- Driven pulley of a kitchen machine's belt drive; 1,500 needed yearly.
- Motor: 1,400 rpm, with a 40 mm grooved pulley 168 mm away. The driven shaft should turn at 300 to 350 rpm and carry 23 N·m.
- Belt: ribbed, 10 PJ 711, 23.4 wide.
- Datum: lower face of the shaft's lower bearing, upward positive, mm. The belt runs from −4 to 19.4.
- The pulley bears up against the inner ring at 0 (28.6 outside).
- Shaft: 18 mm, ending at −41, with a 6 × 6 × 36 key centred at −20.5 that stands 2.5 proud. An M6 screw with a 22 mm washer clamps from below.
- A fixed bearing housing, 60 across, comes down to −5 round the shaft.
- Room: 100 mm radius, ceiling at 24.
- Dry, closed housing.

The belt has to run at the height of the bearing housing, so the pulley is a cup: a hub below, a 6 mm web 2 mm under the housing, and a rim that rises round it.

The face is 176 mm across. With the belt's cord about 1.2 mm above the rib roots, the ratio is 91/21.2 = 4.3, which gives 326 rpm. The belt wraps about 229° of this pulley, so the face is plain and needs no grooves.

Turning a cup this size from solid would waste most of the bar. It is gravity die cast in A356 aluminium, with draft inside the rim, then turned on face and hub. The hub is cast solid, bored and broached.

The 36 mm hub leaves 6.2 mm over the keyway, but the neck above the web only 1.7 mm. The key presses with 23,000/9 = 2,560 N on 30 × 2.5 mm, or 34 MPa. The hub's upper end is 27 mm across, so it touches only the bearing's inner ring.

CAD program (CadQuery, mm):

```python
"""Large pulley. Upward is positive, as in the brief, but z = 0 lies 9 mm below the brief's datum."""

import cadquery as cq

BEARING_Z = (9, 37)
LARGE_D = 176
PULLEY_BORE, PULLEY_LOW, PULLEY_TOP = 18, -33, 31
KEY_W = 6


def turned(*profile):
    """A round piece from its half section, as (radius, z)."""
    return cq.Workplane("XZ").polyline(profile).close().revolve(360, (0, 0, 0), (0, 1, 0))


def keyway(hub, bore):
    """Broaches a hub for its key, DIN 6885."""
    return hub.cut(cq.Workplane("XY").box(bore / 2 + 2.8, KEY_W, 100, centered=(False, True, True)))


PULLEY_HUB, PULLEY_WEB, PULLEY_RIM = 36, (-4, 2), 5


def pulley_blank(stock=0):
    """The large pulley before it is bored; as cast, with stock on the rim and on the hub."""
    hub, rim, (low, high), inner = PULLEY_HUB / 2, LARGE_D / 2, PULLEY_WEB, LARGE_D / 2 - PULLEY_RIM
    return turned((0, PULLEY_LOW - stock), (hub + stock / 2, PULLEY_LOW - stock), (hub + stock, low - 2), (hub + 3, low - 2), (hub + 5, low), (rim + 1.5 * stock, low), (rim + stock / 2, PULLEY_TOP),
                  (inner, PULLEY_TOP), (inner - 1, high + 3), (inner - 4, high), (16, high), (14, high + 2), (13.5 - stock / 10, BEARING_Z[0] + stock), (0, BEARING_Z[0] + stock))


pulley = pulley_blank().faces(">Z").workplane(origin=(0, 0, 0)).hole(PULLEY_BORE)
pulley = keyway(pulley, PULLEY_BORE)

result = pulley
```
